A gripper with its stem has to come off a lifting arm as a unit and go back in exactly the same place. This flange closes the lower end of the arm's drop tube, a 60 mm square steel tube with a 4 mm wall that is already shut at the top. From the tube's axis, the mating flange has four M10 threads on an 86 mm square and two 8 mm pins that stand 8 mm proud, 45 mm to either side on one centreline. The screws enter from above, beside the tube, with 20 mm washers. The joint carries about 1.4 kN of hanging weight and 250 N m of tilting moment. Build 40 a year.

The screws lie on the tube's diagonals, so their washers stay 3 mm outside the lines of its faces and nearly 12 mm from its corners, and the weld has room. A plate 112 mm square leaves 13 mm from the hole centres to the edge.

The moment adds 250/(2 x 0.086) = 1450 N to a screw and the weight another 350 N. That 1.8 kN acts 22 mm outside the tube's corner; over a 40 mm strip, a 12 mm plate sees about 40 MPa. S355 is enough.

The plate is laser cut and welded to the tube. The 11 mm screw holes and the 8 mm pin holes are finished afterwards, since the weld pulls the plate. A 24 mm hole in the middle vents the tube.

The part in CadQuery (millimetres):

```python
"""Tool flange."""

import cadquery as cq

CLEAR = {4: 4.5, 5: 5.5, 6: 6.6, 8: 9, 10: 11, 12: 13.5, 16: 17.5, 20: 22}
DOWEL_D = 8
TOOL_FLANGE_W, TOOL_FLANGE_T, TOOL_FLANGE_R, TOOL_BOLT_PITCH, TOOL_DOWEL_X, VENT_D = 112, 12, 10, 86, 45, 24

TOOL_DOWEL_HOLES = [(TOOL_DOWEL_X, 0), (-TOOL_DOWEL_X, 0)]

bolt_hole = CLEAR[10]

result = (
    cq.Workplane("XY")
    .box(TOOL_FLANGE_W, TOOL_FLANGE_W, TOOL_FLANGE_T, centered=(True, True, False))
    .edges("|Z")
    .fillet(TOOL_FLANGE_R)
    .faces(">Z")
    .workplane(origin=(0, 0, TOOL_FLANGE_T))
    .rarray(TOOL_BOLT_PITCH, TOOL_BOLT_PITCH, 2, 2)
    .hole(bolt_hole)
    .faces(">Z")
    .workplane(origin=(0, 0, TOOL_FLANGE_T))
    .pushPoints(TOOL_DOWEL_HOLES)
    .hole(DOWEL_D)
    .faces(">Z")
    .workplane(origin=(0, 0, TOOL_FLANGE_T))
    .hole(VENT_D)
)
```
